A fan module needs a surface for its ratings and serial number that can be read when it is out of the switch. On one side, a raised land 6.4 mm wide runs along the fan frame from 8 to 28 mm behind the inlet face. Level with it, a collar continues to 34.3 mm and is flat for at least 15 mm to each side of the centreline. The frame's last 3.8 mm is a flange, level with the land and flat for 16 mm to each side, but for a lead channel that starts 8.7 mm out on one side. From 26.6 mm on, a spigot of the collar fills that channel to 0.1 mm below the surface, out to 13 mm from the centreline. The frame has only 0.2 mm of clearance to the slot's guides, which it slides past at every swap, and the air reaches 60 °C. Both surfaces are moulded plastic. The yearly need is 500,000.

With 0.2 mm to the guides, the label has to be thin: I use white polyester film, 0.1 mm thick and self-adhesive, which leaves half the clearance.

The land alone gives a strip 6.4 mm wide. I fill it and add a bar across the collar, 26.4 mm long and also 6.4 mm wide, so the label becomes a T with room for a longer line of print. The bar runs from 27.2 to 33.6 mm. It laps 0.8 mm onto the frame and stops 0.7 mm before the collar's end, where an edge would be picked up by fingers.

All corners are rounded by 0.5 mm, because sharp ones lift first when the module slides. The outline is cut on a steel-rule die.

The model, in CadQuery:

```python
"""Body label."""

import cadquery as cq

LABEL_T, LABEL_STEM, LABEL_BAR, LABEL_X, LABEL_END = 0.1, 6.4, 26.4, 8, 33.6

label = (
    cq.Workplane("XY")
    .polyline([
        (LABEL_X, -LABEL_STEM / 2),
        (LABEL_END - LABEL_STEM, -LABEL_STEM / 2),
        (LABEL_END - LABEL_STEM, -LABEL_BAR / 2),
        (LABEL_END, -LABEL_BAR / 2),
        (LABEL_END, LABEL_BAR / 2),
        (LABEL_END - LABEL_STEM, LABEL_BAR / 2),
        (LABEL_END - LABEL_STEM, LABEL_STEM / 2),
        (LABEL_X, LABEL_STEM / 2),
    ])
    .close()
    .extrude(LABEL_T)
    .edges("|Z")
    .fillet(0.5)
)

result = label
```
